Please design the lid over a servo motor's wiring window. It also carries the power socket, which is wired before the lid goes on.

Origin: the window's centre on the motor's flat top, y along the motor, z up.
- The window is 30 mm wide and 50 mm long, with round ends.
- Four M3 threads sit at (±25, ±25). The flat is 78 mm wide.
- An earth screw at (-20, -3) stands 3.6 mm above the flat, in a recess 10 mm wide that runs to the window. Its lug and lead run along x to the window's middle, at most 3.1 mm above the flat.
- The socket has an M20 × 1.5 thread, 8 mm long, and sits at (0, 14).
- A brake connector, 8 × 16 mm, bears on the lid's underside at (10, -6).

The joint must keep out splashes to IP54. Yearly need: 600.

The lid must seal round the window and the earth recess together, and still leave metal for the socket's thread. It is milled from 6061 flat bar, sealing face first, then anodised.

One round O-ring groove, 52 mm inside, encloses both openings and lies within the four screws. A round groove is also quick to mill. The lid is 62 mm square, which covers the screws.

At 6 mm thick it gives the M20 × 1.5 socket four turns of thread. The earth screw stands 3.6 mm proud, so a slot 4 mm deep in the underside clears it by 0.4 mm and leaves 2 mm of lid above. The slot ends short of both the socket's hole and the brake connector. The top edge has a 0.5 mm chamfer.

CAD program (CadQuery, mm):

```python
"""Terminal cover. Takes the power socket on the bench, and is wired before it is screwed down; origin over the window, y toward the encoder."""

import cadquery as cq

CLEAR = {2: 2.4, 3: 3.4, 4: 4.5, 5: 5.5, 6: 6.6, 8: 9, 10: 11, 16: 17.5}
LEAD = 0.5
GROOVE_W = 2.75
GROOVE_DEPTH = 1.6
POWER_THREAD = 20
POWER_Z = 106
TERMINAL_COVER, TERMINAL_CORNER, TERMINAL_Z = (62, 62, 6), 4, 92  # carries the power socket, over a window in the frame
TERMINAL_SEAL = 52
TERMINAL_BOLTS = (50, 50)
FRAME_EARTH_AT = (-20, -3)
EARTH_SEAT = 10
EARTH_ROOM = 4


def o_ring_groove(inside):
    """Into the underside, up from z = 0."""
    return (
        cq.Workplane("XY")
        .circle(inside / 2 + GROOVE_W)
        .circle(inside / 2)
        .extrude(GROOVE_DEPTH)
    )


def earth_slot():
    """Room for the earth screw and its lug, from the side of the window to its middle."""
    return (
        cq.Workplane("XY")
        .center(FRAME_EARTH_AT[0] / 2, FRAME_EARTH_AT[1])
        .slot2D(abs(FRAME_EARTH_AT[0]) + EARTH_SEAT, EARTH_SEAT)
        .extrude(EARTH_ROOM)
    )


POWER_AT = (0, POWER_Z - TERMINAL_Z)

cover = (
    cq.Workplane("XY")
    .box(*TERMINAL_COVER, centered=(True, True, False))
    .edges("|Z")
    .fillet(TERMINAL_CORNER)
    .faces(">Z")
    .edges()
    .chamfer(LEAD)
    .cut(o_ring_groove(TERMINAL_SEAL))
    .cut(earth_slot())
    .faces(">Z")
    .workplane(origin=(0, 0, 0))
    .pushPoints([POWER_AT])
    .hole(POWER_THREAD)
    .faces(">Z")
    .workplane(origin=(0, 0, 0))
    .rect(*TERMINAL_BOLTS, forConstruction=True)
    .vertices()
    .hole(CLEAR[3])
)

result = cover
```
